- Job: bottom of an outdoor transformer cabinet. It lets cooling air in and ties the walls to the feet.
- Datum: middle of the floor, underside; the front is "ahead".
- Feet below: flanges from 208 to 252 mm each side; M8 bolts at 233 each side, 195 ahead and behind.
- Core mounts above: M10 at 233 each side, 90 ahead and 160 behind. They carry 117 kg, with 2 g sideways in transport.
- Side walls: inner faces 571 apart; M6 screws 14 up, at the middle and 150 ahead and behind.
- Front and rear panels: inner faces 423 apart; M6 screws 12 up, 207 each side. The walls' flanges leave 504 between them.
- Earth braid: M6, 120 ahead. Wire clips: M5 studs 200 ahead, at the middle and 140 each side.
- Air: at least 350 cm² open; no opening passes a 12.7 mm rod.
- The wall and panel screws are driven from outside. 2,000 a year.

The heavy load lands right above the feet, so the sheet is only clamped between mount and foot. 1.52 mm DC01 is enough for that. It is punched on a turret, folded into a shallow pan and powder-coated; this many slots suit a turret and need no special die.

The air comes through 136 slots of 38 x 8 mm. Each has 290 mm² open, 395 cm² in all, and 8 mm stops the rod. They lie in two fields of 4 x 17. The fields end 16 mm short of the feet, which would blind them, and leave a 32 mm plain strip down the middle for the braid's bolt.

Four rims 25 mm high stiffen the edges and take the wall and panel screws. The front and rear rims are 500 long, so they slip between the walls' flanges with 2 mm at each end. Ten 8.7 mm holes in the rims take self-clinching M6 nuts, since nobody can hold a nut inside. Three 5 mm holes take flush studs for the clips.

CAD program (CadQuery, mm):

```python
"""Floor."""

import cadquery as cq

SHEET, SHEET_R = 1.52, 1.6  # enclosure steel and its inside bend radius
M5 = 5
M6 = 6
M8 = 8
M10 = 10
CLEAR = {M5: 5.5, M6: 6.6, M8: 9, M10: 11}
CLINCH_HOLE = 8.7
CASE_W, CASE_D = 574, 423  # over the sides and their flanges
FOOT_H = 86
CHANNEL_X = 208
GAUGE = 25
BOLT_X = CHANNEL_X + GAUGE
FOOT_BOLT_Y = 195
SIDE_FLANGE = 35
OPENING_W = CASE_W - 2 * SIDE_FLANGE - 4  # folds that lie between the side flanges
FLOOR_W, FLOOR_RIM, FLOOR_RIM_L = CASE_W - 2 * SHEET, 25, 410
SIDE_SCREW_Y, SIDE_SCREW_Z = (-150, 0, 150), 100
SLOT_L, SLOT_W, SLOT_PITCH = 38, 8, 46  # air slots, which stop a 12.7 mm rod
FLOOR_FIELD_X, FLOOR_COLUMNS, FLOOR_ROWS, FLOOR_ROW_PITCH = 104, 4, 17, 22
LOW_SCREW_X, LOW_SCREW_Z = 207, 98
PAD_Y = 125
CORE_Y = 35
BRAID_Y = -120
FLOOR_CLIP_X, FLOOR_CLIP_Y = (-140, 0, 140), 200  # studs behind the floor's front rim: the wire lies off the sheet, in the cool incoming air


def pan(width, rim, length):
    """A sheet pan, open upward and at its ends, with its length along y."""
    outside = (
        cq.Workplane("XY")
        .box(width, length, rim, centered=(True, True, False))
        .edges("|Y and <Z")
        .fillet(SHEET_R + SHEET)
    )
    inside = (
        cq.Workplane("XY", origin=(0, 0, SHEET))
        .box(width - 2 * SHEET, length, rim, centered=(True, True, False))
        .edges("|Y and <Z")
        .fillet(SHEET_R)
    )
    return outside.cut(inside)


floor = pan(FLOOR_W, FLOOR_RIM, FLOOR_RIM_L).union(
    pan(CASE_D, FLOOR_RIM, OPENING_W).rotate((0, 0, 0), (0, 0, 1), 90)
)

# air slots
for x in (-FLOOR_FIELD_X, FLOOR_FIELD_X):
    floor = floor.cut(
        cq.Workplane("XY", origin=(x, 0, 0))
        .rarray(SLOT_PITCH, FLOOR_ROW_PITCH, FLOOR_COLUMNS, FLOOR_ROWS)
        .slot2D(SLOT_L, SLOT_W)
        .extrude(SHEET)
    )

# bolt, braid and clip holes
floor = (
    floor.cut(
        cq.Workplane("XY")
        .rarray(2 * BOLT_X, 2 * FOOT_BOLT_Y, 2, 2)
        .circle(CLEAR[M8] / 2)
        .extrude(SHEET)
    )
    .cut(
        cq.Workplane("XY", origin=(0, CORE_Y, 0))
        .rarray(2 * BOLT_X, 2 * PAD_Y, 2, 2)
        .circle(CLEAR[M10] / 2)
        .extrude(SHEET)
    )
    .cut(cq.Workplane("XY", origin=(0, BRAID_Y, 0)).circle(CLEAR[M6] / 2).extrude(SHEET))
    .cut(
        cq.Workplane("XY")
        .pushPoints([(x, -FLOOR_CLIP_Y) for x in FLOOR_CLIP_X])
        .circle(M5 / 2)
        .extrude(SHEET)
    )
)

# clinch nut holes, straight through both opposite rims
floor = floor.cut(
    cq.Workplane("XZ")
    .pushPoints([(s * LOW_SCREW_X, LOW_SCREW_Z - FOOT_H) for s in (-1, 1)])
    .circle(CLINCH_HOLE / 2)
    .extrude(CASE_D, both=True)
).cut(
    cq.Workplane("YZ")
    .pushPoints([(y, SIDE_SCREW_Z - FOOT_H) for y in SIDE_SCREW_Y])
    .circle(CLINCH_HOLE / 2)
    .extrude(CASE_W, both=True)
)

result = floor
```
